A camera looks out of a plastic sensor housing through a flat window, and this piece holds the window in the wall and covers the edge of the hole. The wall is 2.5 mm thick with a 36 mm hole; the window is 30.8 mm across and 2 mm thick; the lens behind it is up to 28 mm across, on the same axis, and its front lies at least 5 mm behind the wall's outer face. It works outdoors in dust, carries no load beyond a knock on the housing, and four are needed a year.

At four a year a turned ring needs no tooling, and its true shoulder lets the window seat flat, so I turn it from 6061-T6 tube.

A 35.8 mm spigot fits the 36 mm hole with 0.1 mm a side for adhesive. It reaches 4 mm behind the wall's face, which leaves at least 1 mm to the lens. A flange 41 mm across and 2 mm thick bears on the wall and hides the hole's edge.

The window drops in from the front into a 31 mm bore, again with 0.1 mm a side, and rests on a shoulder 2 mm thick. The opening there is 28 mm, so straight ahead it doesn't cut into the widest lens. A view widens in front of the lens, though, and the flange's mouth stands up to 7 mm ahead of a lens that lies 5 mm deep, and further ahead of a deeper one. The angle of view isn't given, so check the picture's corners at the widest setting before the ring is glued in. The window's face lies 2 mm below the flange, so a flat surface that brushes the housing touches metal first. Black anodising keeps stray reflections down.

The model, in build123d:

```python
"""Lens bezel. z = 0 is the spigot's inner end, and +z points out of the housing; the wall's outer face lies at z = 4."""

import math
from build123d import *

PORT_D = 36
BEZEL = [(14, 0), (PORT_D / 2 - 0.1, 0, 0.3), (PORT_D / 2 - 0.1, 4), (20.5, 4), (20.5, 6, 0.5), (15.5, 6, 0.3), (15.5, 2), (14, 2)]


def chamfered(profile):
    """The corners of a turned profile, with its chamfers cut."""
    corners = []
    for k, (r, z, *size) in enumerate(profile):
        for other in (profile[k - 1], profile[(k + 1) % len(profile)]) if size else ():
            share = size[0] / math.dist((r, z), other[:2])
            corners.append((r + (other[0] - r) * share, z + (other[1] - z) * share))
        if not size:
            corners.append((r, z))
    return corners


def half_section(profile):
    return Face(Wire.make_polygon([(r, 0, z) for r, z in chamfered(profile)]))


profile = BEZEL

with BuildPart() as piece:
    revolve(half_section(profile), Axis.Z)

result = piece.part
```
